A removable toy battery is a plastic tray holding a pouch cell and two small boards. It needs a lid, 200,000 a year, that is fitted once, without tools, and does not come off in a child's hands.

Datum: the tray's rim plane, at the middle of its front edge; sizes in mm.

- Tray: 27.6 x 56.5 at the rim, corners of radius 1.4, walls 1.05 that lean inward by 0.6° on the way down.
- Windows in its end walls, 4 wide, have their upper edges 5.4 below the rim: one in front at x 1.2, two at the rear at x ±7.
- Two sockets face forward through notches in the front wall, open at the rim with sides leaning 3°. One is 5.2 wide at x 8.3, with its top 3.2 down; the other is 7.5 wide at x −7, with its top 1.1 down. At the rim the notches are 6.1 and 8.1 wide. The gaps above the sockets must be closed.
- The cell lies from 13.8 to 53.8 behind the front, 0.6 below the rim, and needs that space to swell.
- A charging lamp at x −10.9, 9 behind the front, must be visible.
- The battery slides in under a hull 1.15 above the rim.

Only 1.15 mm is free above the rim, so the lid is a flat plate of 1.05. Over the cell it stays flat underneath, which leaves the whole 0.6 for swelling; the locating step, 0.6 deep, is kept to the ends.

Three hooks snap into the tray's windows. They are 6.2 long and 0.75 thick. The step, 1.1 thick, stiffens their first 0.6, which leaves a lever of 4.85 to the barb, and the leaning wall bends them by 0.41 on the way in: 3 x 0.75 x 0.41 / (2 x 4.85²) = 2.0% strain; ABS takes that once. Hooks as thick as the step would reach 2.9%. ABS yields at 2 to 3%, so they could stay bent. The barbs' upper faces are square, so that a straight pull at the ends does not release them. They lie 0.05 below the windows' upper edges; level with them, they would have no play to click in.

The hooks alone would leave the long edges free in the 53 mm between front and rear. A pull of 10 N under the middle could then bend the plate up by 10 x 53³ / (48 x 2300 x 2.66) = 5 mm, which would bare the cell and tilt the barbs inward, and the lid could come off in a child's hands. Beside the cell there is no room for more hooks. So a thin bead of ABS cement goes on the tray's two long rims as the lid is fitted, straight from the bottle's nozzle. 10 N on 10 mm of a rim 1.05 wide is about 1 MPa, which cemented ABS bears several times over. The hooks stand almost 4 away from the bead, as its solvent can crack ABS that is bent. The lid can't be opened again: the boards are tested before it goes on, and a worn cell is replaced with the whole battery.

Two tongues reach down from the front edge and fill the notches over the sockets. Their sides lean by the same 3° as the notches and leave an even gap of 0.1. A 1.2 mm hole shows the charging lamp.

The lid is moulded with its parting at the joint face. Two slides form the undercuts over the barbs.

CAD program (FreeCAD, mm):

```python
"""Battery lid. It snaps onto the tray, and is flat wherever it lies over the cell.
Its long edges are cemented to the tray's rims.
The tray's rim plane is at z = 14.45 and its front edge at y = -17; y runs to the rear, and z up."""

import FreeCAD as App
import Part
from FreeCAD import Vector
from math import radians, tan

WALL = 1.1
DRAFT = 1
SHUT_DRAFT = 3
PLAY = 0.1
BELLY_Z = 4
HULL_Z = 15.6
CASE_W, CASE_FRONT, CASE_REAR, CASE_WALL = 27.6, -17, 39.5, 1.05
CASE_Z, CASE_TOP = BELLY_Z + WALL + PLAY, HULL_Z - PLAY
CASE_FLOOR_Z, LID_Z = CASE_Z + CASE_WALL, CASE_TOP - CASE_WALL
HOOKS_X, HOOK_W, HOOK_T, HOOK_L, BARB, BARB_L = {-1: [1.2], 1: [-7, 7]}, 3.6, 0.75, 6.2, 0.35, 0.8  # the lid's hooks at its front (-1) and rear (1) end
STEP_T = 1.1  # the locating step, thicker than the hooks that it stiffens
CELL = (25, 40, 7.5)
TAIL_ROOM = 1
PLUG_X = 8.3
PLUG = (5.2, 5.5, 3.2)
USB_X = -7
USB = (7.5, 5.5, 2.5)
BOARD_T = 0.8
PROTECTION_Y = -9.6
PROTECTION_Z = CASE_FLOOR_Z + TAIL_ROOM
HEADER = (2, 4, 2)
CHARGER_Z = PROTECTION_Z + BOARD_T + HEADER[2]
CHARGE_LAMP = (-10.9, 1.6)


def box(x0, x1, y0, y1, z0, z1):
    return Part.makeBox(x1 - x0, y1 - y0, z1 - z0, Vector(x0, y0, z0))


def rectangle(x0, x1, y0, y1, z, by=0):
    """A rectangular wire at height z, drawn in by the given amount all round."""
    x0, x1, y0, y1 = x0 + by, x1 - by, y0 + by, y1 - by
    return Part.makePolygon([Vector(x0, y0, z), Vector(x1, y0, z), Vector(x1, y1, z), Vector(x0, y1, z), Vector(x0, y0, z)])


def flared(x0, x1, y0, y1, z0, z1, draft):
    """The rectangle at z0, widening on its way to z1."""
    lean = abs(z1 - z0) * tan(radians(draft))
    return Part.makeLoft([rectangle(x0, x1, y0, y1, z0), rectangle(x0, x1, y0, y1, z1, -lean)], True, True)


def rib(x0, x1, y0, y1, z0, z1):
    """A block with draft, rooted at z0."""
    lean = abs(z1 - z0) * tan(radians(DRAFT / 2 + 0.1))
    return Part.makeLoft([rectangle(x0, x1, y0, y1, z0), rectangle(x0, x1, y0, y1, z1, lean)], True, True)


def side_view(points, x0, x1):
    """A polygon of (y, z), drawn from x0 to x1."""
    outline = Part.makePolygon([Vector(x0, y, z) for y, z in points + points[:1]])
    return Part.Face(outline).extrude(Vector(x1 - x0, 0, 0))


def case_block(z0, z1, wall=0):
    """The case's rounded plan, less a wall all round, from z0 to z1."""
    block = box(-CASE_W / 2 + wall, CASE_W / 2 - wall, CASE_FRONT + wall, CASE_REAR - wall, z0, z1)
    corners = [e for e in block.Edges if e.BoundBox.ZLength > (z1 - z0) / 2]
    return block.makeFillet(1.4 - wall, corners)


PLUG_Z, USB_Z = PROTECTION_Z + BOARD_T, CHARGER_Z + BOARD_T
SOCKETS = [(PLUG_X, PLUG_Z, PLUG), (USB_X, USB_Z, USB)]


def socket_notch(x, z, size, play):
    """In the tray's front wall; its sides lean, as the mould shuts along them."""
    half = size[0] / 2 + play
    return flared(x - half, x + half, CASE_FRONT - 1.5, CASE_FRONT + 1.5, z - PLAY, CASE_TOP, SHUT_DRAFT)


def hook_face(end):
    """y of the outer face of the lid's hooks at its front (-1) or rear (1) end."""
    return (CASE_REAR if end > 0 else CASE_FRONT) - end * (CASE_WALL + PLAY)


# The barbs catch a little below the windows' upper edges, which gives them play to click in
catch, tip = LID_Z - HOOK_L + BARB_L - PLAY / 2, LID_Z - HOOK_L
lid = case_block(LID_Z, CASE_TOP)
lid = lid.makeChamfer(0.3, [e for e in lid.Edges if abs(e.CenterOfMass.z - CASE_TOP) < 0.001])

# A step at each end locates it
step = case_block(LID_Z - 0.6, LID_Z, CASE_WALL + PLAY)
inner_x = CASE_W / 2 - (CASE_WALL + PLAY + STEP_T)
rear_y = hook_face(1) - STEP_T
step = step.cut(box(-inner_x, inner_x, hook_face(-1) + STEP_T, rear_y, LID_Z - 1, LID_Z + 1))
step = step.cut(box(-CASE_W / 2, CASE_W / 2, rear_y - (CELL[1] + 2), rear_y, LID_Z - 1, LID_Z + 1))
parts = [step]

for end, places in HOOKS_X.items():
    y = hook_face(end)
    for x in places:
        parts.append(side_view([(y, LID_Z), (y, catch), (y + end * (BARB + PLAY), catch), (y + end * (BARB + PLAY), catch - 0.2), (y, tip), (y - end * (HOOK_T - PLAY), tip), (y - end * HOOK_T, LID_Z)],
                               x - HOOK_W / 2, x + HOOK_W / 2))

# Tongues close the notches over the sockets, and a hole shows the charging lamp
for x, z, size in SOCKETS:
    tongue = rib(x - size[0], x + size[0], CASE_FRONT + 0.02, CASE_FRONT + 1.2, LID_Z, z + size[2] + PLAY)
    parts.append(tongue.common(socket_notch(x, z, size, 0)))
lid = lid.multiFuse(parts).removeSplitter()
lid = lid.cut(Part.makeCylinder(1.2 / 2, CASE_TOP - LID_Z, Vector(CHARGE_LAMP[0], PROTECTION_Y + CHARGE_LAMP[1], LID_Z)))

result = lid
Part.show(result)
```
